Behind a servo motor's housing sits a shield that carries the rear bearing, the feedback unit and the connectors. Datum: its front joint face, z rearward, y up.
- Housing: 86 bore, O-ring cord 2, four M5 x 20 screws at (±45, ±29), a dowel at (8, -46).
- Bearing 35 x 11, from z = -2 to 9, free to slide, with a wave spring 2 high behind it. Load 73 N radial.
- Feedback carrier: 81.5 across, seat at z = 14, 30 pilot, three M3 on radius 37.5 at 30°, 150° and 270°.
- Rear cover at z = 70: 88 spigot, four M4 on radius 53.5 at 45°, a dowel at (26, -43).
- Connector block on top: flat face at y = 61, centred at z = 24, M4 at ±19 along and ±42 across.
- Three winding leads with a 20 x 6 plug must pass up to the block. Earth needs a bare M4 seat.
- IP54; 3,000 a year.

So many seats in one piece call for a casting. A356 in a gravity die suits 3,000 a year, with a slide for the well under the connectors. Outer walls get 1° of draft, and machined faces 1 mm of stock.

A web 6 thick carries the bearing hub. The 35 seat runs from -2 to 11, which holds the bearing and the spring's 2 mm. The 30 hole behind it also centres the carrier, so one bore line serves both.

A curved window, 9.5 wide and about 29 long, lets the 20 x 6 plug through the web. Above it the pad opens into a well 38 x 82, which gives the leads room to loop.

The M5 heads sit in side channels on lugs 11 thick, so the 20 mm screws reach 9 mm into the housing. The front spigot's O-ring groove squeezes the 2 mm cord by a fifth. The earth boss is spot-faced at z = 8 and masked from the paint.

The part in build123d (millimetres):

```python
"""Rear shield."""

import functools
import math
from build123d import *

side = 100
half = side / 2
flange_t = 15
housing_l = 190
shield_l = 70
housing_at = flange_t
shield_at = housing_at + housing_l
stock = 1  # on machined faces
draft_long = 1
draft_out = 2
draft_core = 1.5
draft_in = 3
cast_r = 1.5
cast_wall = 5
register_d = 86
spigot_l = 6
spigot_play = 0.05
spigot_bore = 76
ring_groove_w, ring_groove_depth, ring_groove_from = 2.7, 1.6, 2  # the cord is squeezed by a fifth
ring_lead_in, ring_lead_in_l = 0.7, 1.8
dowel_d = 3
dowel_depth = 6
dowel_socket_d = 3.2
shield_dowel_place = (8, -46)
cover_dowel_place = (26, -43)
pad_tapping = (9, 11.5)
cover_tapping = (10, 13)
small_tapping = (8, 10)
tie_out, tie_across = 45, 29
tie_hole = 5.5
octagon_cut, octagon_r = 12, 2
lug_t = 11
channel_w, channel_out, channel_across = 13.5, 46, 29.5
pad_w, pad_l, pad_top, pad_r = 94, 49, 61, 4
pad_middle = 24
pad_screw_along, pad_screw_across = 19, 42
well_l, well_w, well_r, well_floor = 38, 82, 18, 45
throat_w, throat_r = 62, 8
cover_register_d = 88
shield_hub_d, shield_hub_end, shield_hole = 45, 14, 30
window_r, window_w, window_span = 31, 9.5, 36
earth_r, earth_angle, earth_boss_d, earth_boss_end, earth_face_d = 34, 130, 10, 8, 12
carrier_screw_r, carrier_boss_d = 37.5, 9
cover_screw_r = 53.5
three_ways = (30, 150, 270)
rear_bearing, rear_bearing_at = (15, 35, 11), 203  # 6202
wave_gap = 2
carrier_flange_d = 81.5
tie_holes = [(i * a, j * b) for a, b in ((tie_out, tie_across), (tie_across, tie_out)) for i in (1, -1) for j in (1, -1)]
side_tie_holes = tie_holes[:4]
pad_screws = [(i * pad_screw_along, j * pad_screw_across) for i in (1, -1) for j in (1, -1)]


def polar(r, angle):
    return r * math.cos(math.radians(angle)), r * math.sin(math.radians(angle))


def lean(depth, angle):
    return depth * math.tan(math.radians(angle))


def blend(before, corner, after, radius):
    """Start, middle and end of the arc that rounds a corner."""
    a, b = (before - corner).normalized(), (after - corner).normalized()
    angle = math.radians(a.get_angle(b)) / 2
    return corner + a * radius / math.tan(angle), corner + (a + b).normalized() * radius * (1 / math.sin(angle) - 1), corner + b * radius / math.tan(angle)


def outline(corners, plane=Plane.XZ):
    """A face through the corners; a third number rounds that corner."""
    points = [Vector(*c[:2]) for c in corners]
    turns = [blend(points[k - 1], p, points[(k + 1) % len(points)], c[2]) if len(c) > 2 else (p,) for k, (p, c) in enumerate(zip(points, corners))]
    lines = [Edge.make_line(a[-1], b[0]) for a, b in zip(turns, turns[1:] + turns[:1]) if (a[-1] - b[0]).length > 1e-6]
    face = Face(Wire(lines + [Edge.make_three_point_arc(*t) for t in turns if len(t) == 3]))
    return plane * (face if face.normal_at().Z > 0 else -face)


def bore(path):
    """The room between a path of (r, z) and the axis."""
    return outline([(0, path[0][1]), *path, (0, path[-1][1])])


@functools.cache
def tapped(d, pitch, thread, depth):
    """A blind tapped hole from z = 0 down, with its tap drill and the drill's point."""
    core = (d - pitch) / 2
    with BuildPart() as hole:
        revolve(outline([(0, 0), (d / 2, 0), (d / 2, -thread), (core, -thread), (core, -depth), (0, -depth - lean(core, 20))]), Axis.Z)
    return hole.part


def spigot(d, way):
    """From the joint face to the tip of a spigot, with its O-ring groove."""
    r, root = (d - spigot_play) / 2, d / 2 - ring_groove_depth
    a, b = way * ring_groove_from, way * (ring_groove_from + ring_groove_w)
    return [(r, 0), (r, a), (root, a), (root, b), (r, b), (r, way * (spigot_l - 0.5)), (r - 0.5, way * spigot_l)]


def octagon(across, z):
    cut = across / 2 - octagon_cut
    corners = [(across / 2, -cut), (across / 2, cut), (cut, across / 2), (-cut, across / 2)]
    return outline([(k * x, k * y, octagon_r) for k in (1, -1) for x, y in corners], Plane.XY.offset(z))


def pocket_corners(z, within):
    """The edges between floor and wall of the pockets that were just cut into the body's sides."""
    return edges(Select.LAST).filter_by_position(Axis.Z, z - 0.01, z + 0.01).filter_by(lambda e: max(abs(e.center().X), abs(e.center().Y)) < within)


UP = (Align.CENTER, Align.CENTER, Align.MIN)
DOWN = (Align.CENTER, Align.CENTER, Align.MAX)
OVER = Rot(180, 0, 0)


@functools.cache
def dowel_hole():
    """Reamed 3 H7"""
    return tapped(dowel_d, 0.2, dowel_depth, dowel_depth + 1)


@functools.cache
def dowel_socket():
    """Drilled with play: the spigot centres, and the dowel only clocks"""
    r = dowel_socket_d / 2
    with BuildPart() as hole:
        revolve(outline([(0, 0), (r, 0), (r, -dowel_depth), (0, -dowel_depth - lean(r, 20))]), Axis.Z)
    return hole.part


rear_seat_from = rear_bearing_at - shield_at
rear_seat_to = rear_seat_from + rear_bearing[2] + wave_gap
shield_bore = cover_register_d - 2 * stock
shield_spigot = spigot(register_d, -1)
shield_seats = [(rear_bearing[1] / 2 + 0.5, rear_seat_from), (rear_bearing[1] / 2, rear_seat_from + 0.5), (rear_bearing[1] / 2, rear_seat_to),
                (shield_hole / 2, rear_seat_to), (shield_hole / 2, shield_hub_end)]
shield_register = [(cover_register_d / 2 + ring_lead_in, shield_l), (cover_register_d / 2, shield_l - ring_lead_in_l), (cover_register_d / 2, shield_l - spigot_l - 1), (shield_bore / 2 - 1, shield_l - spigot_l - 3)]
carrier_seat_r = carrier_flange_d / 2 + 0.5
PAD = Plane(origin=(0, pad_top, pad_middle), x_dir=(0, 0, 1), z_dir=(0, 1, 0))


def shield_room():
    """The cored room for the feedback unit, without what stands in it"""
    with BuildPart() as room:
        revolve(outline([(0, cast_wall), (shield_bore / 2 - lean(shield_l - cast_wall, draft_core), cast_wall, cast_r), (shield_bore / 2, shield_l + stock), (0, shield_l + stock)]), Axis.Z)
    return room.part


def shield_well():
    """The way for the leads through the pad"""
    with BuildPart() as well:
        with BuildSketch(PAD.offset(3 * stock)):
            RectangleRounded(well_l, well_w, well_r)
        extrude(amount=well_floor - pad_top - 3 * stock, taper=draft_out)
        fillet(edges().group_by(Axis.Y)[0], cast_r)
        with BuildSketch(PAD.offset(well_floor - pad_top)):
            RectangleRounded(well_l - 5, throat_w, throat_r)
        extrude(amount=-20, taper=draft_out)
    return well.part


def shield_casting():
    front, back, nose = -stock, shield_l + stock, -spigot_l - stock
    rim, seat, hub = register_d / 2 + stock, rear_bearing[1] / 2 - stock, shield_hub_d / 2
    with BuildPart() as casting:
        with BuildSketch(Plane.XY.offset(front)):
            with Locations((0, pad_top + stock - 15)):
                Rectangle(pad_w + 0.6, 30 + 2 * lean(pad_l, draft_long))
        extrude(amount=pad_l - front, taper=draft_long)
        fillet(edges().filter_by(Axis.Y).group_by(Axis.Z)[-1], pad_r)
        extrude(octagon(side, front), back - front, dir=(0, 0, 1), taper=draft_long)
        fillet(edges(Select.NEW).filter_by_position(Axis.Z, 1, back), cast_r)
        # Channels for the heads of the four housing screws
        with BuildSketch(Plane.XY.offset(lug_t)):
            with GridLocations(2 * channel_out + channel_w, 2 * channel_across, 2, 2):
                SlotCenterToCenter(channel_w, channel_w)
        extrude(amount=shield_l, taper=-draft_long, mode=Mode.SUBTRACT)
        fillet(pocket_corners(lug_t, half - 1), cast_r)
        add([shield_room(), shield_well()], mode=Mode.SUBTRACT)
        # Spigot, bearing hub, bosses and the window for the leads
        revolve(outline([(spigot_bore / 2, nose), (rim, nose), (rim + 0.2, front, cast_r), (rim + 3, front), (rim + 3, 1), (hub, 1), (hub, front), (spigot_bore / 2 - lean(spigot_l, draft_in), front, cast_r)]), Axis.Z)
        revolve(bore([(hub, rear_seat_from - stock), (hub + 0.8, front, cast_r), (hub + 3, front), (hub + 3, cast_wall), (hub + 0.6, cast_wall, cast_r), (hub, shield_hub_end + stock)]), Axis.Z)
        with BuildSketch(Plane.XY.offset(shield_hub_end + stock)):
            with PolarLocations(carrier_screw_r + 1.5, 3, three_ways[0]):
                SlotCenterToCenter(3, carrier_boss_d)
        extrude(amount=cast_wall - 1 - shield_hub_end - stock, taper=-draft_in)
        fillet(edges(Select.NEW), 1.2)
        with Locations((*polar(earth_r, earth_angle), cast_wall - 1)):
            Cone(earth_boss_d / 2 + 0.3, earth_boss_d / 2, earth_boss_end + stock - cast_wall + 1, align=UP)
        fillet(edges(Select.NEW), 1)
        with BuildSketch(Plane.XY.offset(cast_wall)):
            SlotArc(CenterArc((0, 0), window_r, 90 - window_span / 2, window_span, mode=Mode.PRIVATE), window_w)
        extrude(amount=front - cast_wall, taper=-draft_in, mode=Mode.SUBTRACT)
        revolve(bore([(seat, rear_seat_from - stock), (seat - 0.6, rear_seat_to - stock, cast_r), (shield_hole / 2 - stock, rear_seat_to - stock), (shield_hole / 2 - stock - 0.3, shield_hub_end + stock)]), Axis.Z, mode=Mode.SUBTRACT)
    return casting.part


with BuildPart() as shield:
    add(shield_casting())
    inner = spigot_bore / 2 - 2
    revolve(outline([(side, 0), *shield_spigot, (inner, -spigot_l), (inner, rear_seat_from), *shield_seats, (carrier_seat_r, shield_hub_end), (carrier_seat_r, shield_hub_end + 2),
                     (0, shield_hub_end + 2), (0, -10), (side, -10)]), Axis.Z, mode=Mode.SUBTRACT)
    revolve(bore([(side, shield_l + 5), (side, shield_l), *shield_register]), Axis.Z, mode=Mode.SUBTRACT)
    with Locations(PAD):
        Box(side, side, 5, align=UP, mode=Mode.SUBTRACT)
        with Locations(*pad_screws):
            add(tapped(4, 0.7, *pad_tapping), mode=Mode.SUBTRACT)
    with Locations(*side_tie_holes):
        Cylinder(tie_hole / 2, lug_t, align=UP, mode=Mode.SUBTRACT)
    with Locations((0, 0, shield_l)):
        with PolarLocations(cover_screw_r, 4, 45):
            add(tapped(4, 0.7, *cover_tapping), mode=Mode.SUBTRACT)
    with Locations(*[(*polar(carrier_screw_r, a), shield_hub_end) for a in three_ways]):
        add(tapped(3, 0.5, *small_tapping), mode=Mode.SUBTRACT)
    # The earth's seat is spot-faced, and masked against the paint with its thread
    with Locations((*polar(earth_r, earth_angle), earth_boss_end)):
        Cylinder(earth_face_d / 2, 2 * stock, align=UP, mode=Mode.SUBTRACT)
        Cylinder(2, earth_boss_end + stock, align=DOWN, mode=Mode.SUBTRACT)
    with Locations(Pos(*shield_dowel_place, 0) * OVER):
        add(dowel_socket(), mode=Mode.SUBTRACT)
    with Locations((*cover_dowel_place, shield_l)):
        add(dowel_hole(), mode=Mode.SUBTRACT)

result = shield.part
```
